The computer and the camera board of a small rover are stacked on this part, which stands on two brackets. Datum: the middle of the stack's screw pattern, x across and y up.

- Stack: four M3 screws at x ±42, y ±23, fixed to this part with nuts before the boards go on; 80 g, bumps of 5 g.
- Brackets behind: M3 threads at x ±32, y 12 and -21. Each bracket's foot lies 31.5 mm below the datum.
- All screws have 9 mm washers.
- The computer's back is 3.2 mm in front. At (-12, 18) it has a socket, 7.9 x 4.5 mm, whose plug stands 8 mm off the board and is fitted from behind.
- The camera board is 106 mm wide; do not exceed that.
- Crews must see the computer's back from behind.
- Eight a year.

A flat plate does the job, because every neighbour meets it on a plane. It has to be see-through, so I laser-cut it from 3 mm clear cast acrylic and anneal it.

At 94 mm wide, the washers at x ±42 end 0.5 mm inside the edge. The plate runs from y -31, just above the brackets' feet, to y 30, with 3 mm corners. Eight holes of 3.4 mm take the four stack screws and the four bracket screws. The closest pair lies 10.2 mm apart, so the 9 mm washers do not touch.

The plug is deeper than the 3.2 mm gap, so it needs an opening. A window of 46 x 18 mm, centred at y 15, leaves room for the plug and its lead. It ends 9 mm from the upper bracket screws, so their washers bear fully, and leaves a 6 mm bar along the top. Its corners have 3 mm radius, because acrylic cracks from sharp ones.

The model, in CadQuery:

```python
"""Camera carrier."""

import cadquery as cq

SIDES = {"right": -1, "left": 1}


def grid(x, y, dx, dy):
    """The four corners of a dx by dy rectangle about (x, y)."""
    return [(x + i * dx / 2, y + j * dy / 2) for i in (-1, 1) for j in (-1, 1)]


M3_CLEAR = 3.4
CAMERA_HOLES = grid(0, 0, 84, 46)
CARRIER_W, CARRIER_TOP, CARRIER_BOTTOM, CARRIER_T = 94, 30, -31, 3
CARRIER_WINDOW, CARRIER_WINDOW_Y = (46, 18), 15
GUSSET_Y = 32
CARRIER_SCREWS = (12, -21)


def carrier_screws():
    return [(s * GUSSET_Y, up) for s in SIDES.values() for up in CARRIER_SCREWS]


window = (
    cq.Workplane("XY")
    .center(0, CARRIER_WINDOW_Y)
    .rect(*CARRIER_WINDOW)
    .extrude(CARRIER_T)
    .edges("|Z")
    .fillet(3)
)

holes = (
    cq.Workplane("XY")
    .pushPoints(CAMERA_HOLES + carrier_screws())
    .circle(M3_CLEAR / 2)
    .extrude(CARRIER_T)
)

result = (
    cq.Workplane("XY")
    .center(0, (CARRIER_TOP + CARRIER_BOTTOM) / 2)
    .rect(CARRIER_W, CARRIER_TOP - CARRIER_BOTTOM)
    .extrude(CARRIER_T)
    .edges("|Z")
    .fillet(3)
    .cut(holes)
    .cut(window)
)
```
